This is the upper shell of a small aircraft servo: it closes the gear room, holds the output's bearing and mounts the servo. Heights are from its seam with the case below, y from the middle, output toward +y. The seam is 23.6 x 11.5 mm, and lips 0.6 mm high on the case measure 21.9 x 9.8 mm over their outer faces. An 8 x 2 mm ball bearing sits at y 6.2 with its lower face at 7.7, round a 5 mm shaft whose horn starts at 10.9. A 1 mm gear pin at y 0.5 ends at 8.0. Gears up to 9.35 mm across turn on both axes, up to 6.05. Above them a 1.5 mm square stop head sweeps to radius 4.7, and must be stopped 100 degrees either side of +y against 0.196 N m. Four 1.2 mm tapping screws at x ±4.4, y ±10.45 reach 3.6. Mounting holes are 2 mm, 28.2 apart, with the mounting face at the seam. An 8 x 6.2 mm label goes on top at y -6.9. We make 60,000 a year.

At this volume one moulding in PA6-GF30 can carry every seat, with 0.8 mm general walls and 0.5 degrees of draft. The bearing seat, pin socket and screw pilots all open downward and stand on the same core, so the parting can't shift one against another. The core must also pull past the screw bosses, so the room under the deck, from 5.1 mm up, has its corners rounded at 2 mm, which clears the bosses at -y by 0.15 mm. Rounded at 0.7 mm like the roof, its two front corners would reach 0.27 mm out over those bosses and lock the core.

The bearing is centred by six low ribs, 0.02 mm tight, which crush into the reliefs between them if the bore comes out small. The 9.5 mm boss leaves 0.7 mm round it. Three ribs centre the gear pin.

The stop track is cut so that both ends lie flat against the square head: 45 N on about 0.6 x 1.35 mm is 56 MPa. The pilots are 1.05 mm, with a wider mouth, and 4.3 mm deep, so the screws never bottom. The tabs are 1.8 mm thick. The roof steps up from an arched shoulder to a deck and a thin shield with five bars, and a recess 0.2 mm deep places the label.

The model, in FreeCAD:

```python
"""Top cover. Gear cover with tabs and bearing boss. Origin: the middle of its seam.
The heights named below are from the servo's underside, 15.1 mm under the seam; level() takes them to the origin."""

import math
import FreeCAD as App
import Part
from FreeCAD import Vector

LENGTH, WIDTH, HEIGHT = 23.6, 11.5, 25.5
CORNER, WALL, DRAFT = 1.1, 0.8, 0.5
UPPER_SEAM = 15.1  # level with the underside of the tabs
TAB_SPAN, TAB_THICK, TAB_CORNER = 32.9, 1.8, 1.0
TAB_HOLE, TAB_PITCH = 2.0, 28.2
LEAD_IN = 0.3
SEAT_RELIEF = 0.05
RIB_SHARE = 0.6
BEARING_TIGHT = 0.02
SHOULDER = [(-12, 20.8), (-6, 22.0), (-2, 22.9), (3, 23.6), (5.5, 23.4), (8.5, 22.2), (12, 20.9)]  # y, z
RIM, RIM_INSET = [(-12, 21.2), (-6, 22.4), (-2, 23.3), (2, 23.7), (6, 22.8)], 0.3
ROOF, ROOF_FOOT = 24.0, 20.5
ROOF_HALF, ROOF_BACK, ROOF_BOW, NOSE_HALF, NOSE = 5.3, 11.5, 2.0, 4.4, -10.6
ROOF_FLARE, NOSE_FLARE, ROOF_CORNER, EDGE = 0.1, 0.4, 0.7, 0.2
SHIELD_HALF, SHIELD_BACK, SHIELD_BOW, SHIELD_TIP_HALF, SHIELD_TIP, SHIELD_HIGH = 5.0, 11.2, 5.0, 3.05, -3.1, 0.25
BOSS_D, SHAFT_HOLE = 9.5, 5.3
BAR_START, BAR_WIDE, BAR_PITCH, BAR_HIGH, BAR_LENGTHS = -2.6, 0.65, 1.1, 0.15, (3.0, 2.7, 3.3, 3.9, 3.7)
LABEL_WIDE = 8.0
LABEL_LONG = 6.2
LABEL_Y = -6.9
LABEL_CORNER = 0.7
LABEL_SUNK = 0.2
SCREW_PITCH = 0.4
SCREW_X, SCREW_Y, SCREW_BOSS = 4.4, 10.45, 1.4
SCREW_CLEAR, SCREW_PILOT, PILOT_DEEP = 1.3, 1.05, 4.3
MODULE = 0.3
PINION = (8, 0.5, 3.23, 0.01)
WHEEL = (30, -0.5, 9.35, 0.01)
FIRST_FACE, SECOND_FACE, THIRD_FACE, OUTPUT_FACE = 0.5, 0.7, 1.3, 2.7
GEAR_GAP, END_PLAY, THRUST = 0.2, 0.15, 0.1
FIRST_Z = UPPER_SEAM + THRUST
SECOND_Z = FIRST_Z + FIRST_FACE + GEAR_GAP
THIRD_Z = SECOND_Z + SECOND_FACE + GEAR_GAP
OUTPUT_Z = THIRD_Z + THIRD_FACE + GEAR_GAP + END_PLAY  # pushed down, the output still clears the third wheel
THIRD_LONG = OUTPUT_Z + OUTPUT_FACE - THIRD_Z
PIN_D, PIN_LONG, PIN_SUNK, PIN_BOSS = 1.0, 10.0, 2.0, 2.4
OUTPUT_Y = 6.2
PIN_Y = OUTPUT_Y - MODULE * (PINION[0] + WHEEL[0]) / 2
TRAVEL = 100  # degrees from neutral to each stop
BEARING_D = 8.0
BEARING_WIDE = 2.0
BEARING_Z = 22.8
SHOULDER_D = 5.8
STOP_SIDE = 1.5
STOP_REACH = 4.6
TRACK_R = STOP_REACH + 0.2
GEAR_ROOM, CEILING = 20.2, 23.0
ROOM_CORNER = 2.0  # keeps the room under the deck clear of the screw bosses, so that the core can be pulled
SOCKET_Z = THIRD_Z + THIRD_LONG + END_PLAY


def level(z):
    """The height z, measured from the origin."""
    return z - UPPER_SEAM


def screw_places():
    return [(x, y) for x in (-SCREW_X, SCREW_X) for y in (-SCREW_Y, SCREW_Y)]


def outline(arcs, z):
    """Closed wire along arcs of (x, y, radius, start, end), with straight lines between them. Radius 0 is a sharp corner."""
    corners = []
    for x, y, r, start, end in arcs:
        angles = [math.radians(a) for a in (start, (start + end) / 2, end)]
        corners.append([Vector(x + r * math.cos(a), y + r * math.sin(a), z) for a in angles])
    edges = []
    for k, (first, middle, last) in enumerate(corners):
        if arcs[k][2] > 0:
            edges.append(Part.Arc(first, middle, last).toShape())
        following = corners[(k + 1) % len(corners)][0]
        if last.distanceToPoint(following) > 1e-6:
            edges.append(Part.LineSegment(last, following).toShape())
    return Part.Wire(edges)


def rectangle_plan(x, y, width, long, z, front=0.0, back=0.0):
    """Rectangle centred on x, y, with the corner radii of its front (-y) and back."""
    arcs = []
    for side_x, side_y, r, start in ((1, -1, front, -90), (1, 1, back, 0), (-1, 1, back, 90), (-1, -1, front, 180)):
        arcs.append((x + side_x * (width / 2 - r), y + side_y * (long / 2 - r), r, start, start + 90))
    return outline(arcs, z)


def drafted_block(x, y, width, long, z, high, taper, front=0.0, back=0.0):
    """Block on a rectangle_plan at z that narrows towards z + high."""
    inset = abs(high) * math.tan(math.radians(taper))
    foot = rectangle_plan(x, y, width, long, z, front, back)
    end = rectangle_plan(
        x, y, width - 2 * inset, long - 2 * inset, z + high, max(front - inset, 0.0), max(back - inset, 0.0)
    )
    return Part.makeLoft([foot, end], True, True)


def round_top(solid, radius):
    """Fillet the edges around the flat top of a solid."""
    top = solid.BoundBox.ZMax
    return solid.makeFillet(radius, [e for e in solid.Edges if e.CenterOfMass.z > top - 0.01])


def corner_blocks(deep):
    """The four corners, drafted downwards to the size of the screw bosses."""
    reach = SCREW_BOSS + deep * math.tan(math.radians(DRAFT))
    return [
        drafted_block(
            math.copysign(SCREW_X + reach, x), math.copysign(SCREW_Y + reach, y),
            4 * reach, 4 * reach, deep, -deep, DRAFT, reach, reach,
        )
        for x, y in screw_places()
    ]


def room(deep):
    """The drafted room of a shell that is open below."""
    core = drafted_block(0, 0, WIDTH - 2 * WALL, LENGTH - 2 * WALL, 0, deep, DRAFT)
    for block in corner_blocks(deep):
        core = core.cut(block)
    return core


def bowed_plan(half, back, bow, tip_half, tip, corner, z):
    """A roof panel: straight sides from the back to bow, then arcs that close in on a straight tip."""
    inward, drop = half - tip_half, bow - tip
    radius = (inward ** 2 + drop ** 2) / (2 * inward)
    centre = half - radius
    # centre of the tip's corner, and the angle at which it meets the side's arc
    corner_y = tip + corner
    corner_x = centre + math.sqrt((radius - corner) ** 2 - (corner_y - bow) ** 2)
    turn = math.degrees(math.atan2(corner_y - bow, corner_x - centre))
    return outline(
        [
            (corner_x, corner_y, corner, -90, turn),
            (centre, bow, radius, turn, 0),
            (half - corner, back - corner, corner, 0, 90),
            (corner - half, back - corner, corner, 90, 180),
            (-centre, bow, radius, 180, 180 - turn),
            (-corner_x, corner_y, corner, 180 - turn, 270),
        ],
        z,
    )


def arched_block(inset, arch, edge):
    """The top cover's drafted outline, set in by inset and cut off along an arch of (y, z)."""
    front, back = -LENGTH / 2 + inset, LENGTH / 2 - inset
    corner = back_corner = CORNER - inset
    if arch[-1][0] - EDGE / 2 < back:
        back, back_corner = arch[-1][0] - EDGE / 2, 0.0
    block = drafted_block(
        0, (front + back) / 2, WIDTH - 2 * inset, back - front, 0, ROOF - UPPER_SEAM, DRAFT, corner, back_corner
    )
    points = [Vector(-WIDTH, y, level(z)) for y, z in arch]
    line = Part.BSplineCurve()
    line.interpolate(points)
    over = Part.makePolygon(
        [points[-1], Vector(-WIDTH, arch[-1][0], HEIGHT), Vector(-WIDTH, arch[0][0], HEIGHT), points[0]]
    )
    above = Part.Face(Part.Wire([line.toShape()] + over.Edges)).extrude(Vector(2 * WIDTH, 0, 0))
    block = block.cut(above)
    return block.makeFillet(edge, [e for e in block.Edges if e.BoundBox.ZMin > TAB_THICK])


def seat(d, ribs, tight, deep, place):
    """A moulded seat: low ribs centre what goes in, and crush into the reliefs between them if the bore comes out small."""
    bore = Part.makeCylinder(d / 2 + SEAT_RELIEF, deep)
    wide = RIB_SHARE * math.pi * d / ribs
    for k in range(ribs):
        rib = Part.makeBox(d / 2, wide, deep, Vector(d / 4, -wide / 2, 0))
        bore = bore.cut(rib.rotated(Vector(0, 0, 0), Vector(0, 0, 1), 90 + k * 360 / ribs))
    bore = bore.fuse(Part.makeCylinder((d - tight) / 2, deep)).removeSplitter()
    return bore.translated(place)


# mounting tabs
cover = round_top(drafted_block(0, 0, WIDTH, TAB_SPAN, 0, TAB_THICK, DRAFT, TAB_CORNER, TAB_CORNER), EDGE)
for y in (-TAB_PITCH / 2, TAB_PITCH / 2):
    hole_top = TAB_HOLE / 2 + TAB_THICK * math.tan(math.radians(DRAFT))
    cover = cover.cut(Part.makeCone(TAB_HOLE / 2, hole_top, TAB_THICK, Vector(0, y, 0)))

# walls up to the arched shoulder, and the rim that steps up from it
cover = cover.fuse(arched_block(0, SHOULDER, EDGE / 2)).removeSplitter()
cover = cover.fuse(arched_block(RIM_INSET, RIM, EDGE / 2)).removeSplitter()

# deck with its slanted nose
deck_foot = bowed_plan(
    ROOF_HALF + ROOF_FLARE, ROOF_BACK + ROOF_FLARE, ROOF_BOW,
    NOSE_HALF + ROOF_FLARE, NOSE - NOSE_FLARE, ROOF_CORNER, level(ROOF_FOOT),
)
deck_top = bowed_plan(ROOF_HALF, ROOF_BACK, ROOF_BOW, NOSE_HALF, NOSE, ROOF_CORNER, level(ROOF))
deck = round_top(Part.makeLoft([deck_foot, deck_top], True, True), EDGE)
cover = cover.fuse(deck).removeSplitter()

# shield, its five bars and the label's recess
shield_plan = bowed_plan(SHIELD_HALF, SHIELD_BACK, SHIELD_BOW, SHIELD_TIP_HALF, SHIELD_TIP, 0.5, level(ROOF))
shield = round_top(Part.Face(shield_plan).extrude(Vector(0, 0, SHIELD_HIGH)), EDGE / 2)
cover = cover.fuse(shield).removeSplitter()
bars = [
    drafted_block(
        (k - 2) * BAR_PITCH, BAR_START + long / 2, BAR_WIDE, long, level(ROOF + SHIELD_HIGH), BAR_HIGH, 15
    )
    for k, long in enumerate(BAR_LENGTHS)
]
cover = cover.multiFuse(bars).removeSplitter()
label_plan = rectangle_plan(
    0, LABEL_Y, LABEL_WIDE + 0.2, LABEL_LONG + 0.2, level(ROOF), LABEL_CORNER + 0.1, LABEL_CORNER + 0.1
)
cover = cover.cut(Part.Face(label_plan).extrude(Vector(0, 0, -LABEL_SUNK)))

# bearing boss
boss_high = HEIGHT - ROOF
boss_top = BOSS_D / 2 - boss_high * math.tan(math.radians(DRAFT))
boss = round_top(Part.makeCone(BOSS_D / 2, boss_top, boss_high, Vector(0, OUTPUT_Y, level(ROOF))), EDGE)
cover = cover.fuse(boss).removeSplitter()
foot = [
    e for e in cover.Edges
    if len(e.Vertexes) == 1 and abs(e.CenterOfMass.z - level(ROOF + SHIELD_HIGH)) < 0.01
]
cover = cover.makeFillet(EDGE / 2, foot)

# gear room, and the narrower room under the deck
cover = cover.cut(room(GEAR_ROOM - UPPER_SEAM))
plans = [
    bowed_plan(
        ROOF_HALF - wall, OUTPUT_Y - 2.0, ROOF_BOW, NOSE_HALF - wall, NOSE + wall, ROOM_CORNER, level(z)
    )
    for z, wall in ((GEAR_ROOM, WALL - 0.05), (CEILING, WALL))
]
cover = cover.cut(Part.makeLoft(plans, True, True))

# ring wall under the bearing, with the boss for the gear pin
output_socket = Vector(0, OUTPUT_Y, level(SOCKET_Z))
pin_socket = Vector(0, PIN_Y, level(SOCKET_Z))
ring = Part.makeCylinder(TRACK_R + THRUST, CEILING - SOCKET_Z, output_socket)
ring = ring.fuse(Part.makeCylinder(PIN_BOSS / 2, CEILING - SOCKET_Z, pin_socket)).removeSplitter()
cover = cover.fuse(ring).removeSplitter()

# room for the output gear; the stop pin's track ends in two faces that lie flat against its head
cover = cover.cut(Part.makeCylinder(TRACK_R, SOCKET_Z - UPPER_SEAM, Vector(0, OUTPUT_Y, 0)))
track_deep = BEARING_Z - SOCKET_Z
sweep_half = math.radians(TRAVEL)
apex = STOP_SIDE / 2 / math.sin(sweep_half)
far_x, far_y = 2 * TRACK_R * math.sin(sweep_half), 2 * TRACK_R * math.cos(sweep_half) - apex
corners = [(0, -apex), (-far_x, far_y), (0, -4 * TRACK_R), (far_x, far_y), (0, -apex)]
stop = Part.Face(Part.makePolygon([output_socket + Vector(x, y, 0) for x, y in corners]))
track = Part.makeCylinder(TRACK_R, track_deep, output_socket).cut(stop.extrude(Vector(0, 0, track_deep)))
track = track.fuse(Part.makeCylinder(BEARING_D / 2 + SEAT_RELIEF, track_deep, output_socket)).removeSplitter()
cover = cover.cut(track)

# bearing seat, relieved over the inner ring
bearing = Vector(0, OUTPUT_Y, level(BEARING_Z))
cover = cover.cut(seat(BEARING_D, 6, BEARING_TIGHT, BEARING_WIDE, bearing))
cover = cover.cut(Part.makeCone(BEARING_D / 2 + SEAT_RELIEF, BEARING_D / 2 - SEAT_RELIEF, LEAD_IN, bearing))
cover = cover.cut(Part.makeCylinder(SHOULDER_D / 2 + 0.3, BEARING_WIDE + THRUST, bearing))
cover = cover.cut(Part.makeCylinder(SHAFT_HOLE / 2, HEIGHT, bearing))

# socket of the gear pin and pilots of the screws
cover = cover.cut(seat(PIN_D, 3, 0, UPPER_SEAM - PIN_SUNK + PIN_LONG + END_PLAY - SOCKET_Z, pin_socket))
cover = cover.cut(Part.makeCone(PIN_D / 2 + 0.15, PIN_D / 2 - SEAT_RELIEF, LEAD_IN, pin_socket))
for x, y in screw_places():
    cover = cover.cut(Part.makeCylinder(SCREW_PILOT / 2, PILOT_DEEP, Vector(x, y, 0)))
    cover = cover.cut(Part.makeCone(SCREW_CLEAR / 2, SCREW_PILOT / 2, SCREW_PITCH, Vector(x, y, 0)))

result = cover.removeSplitter()
Part.show(result)
```
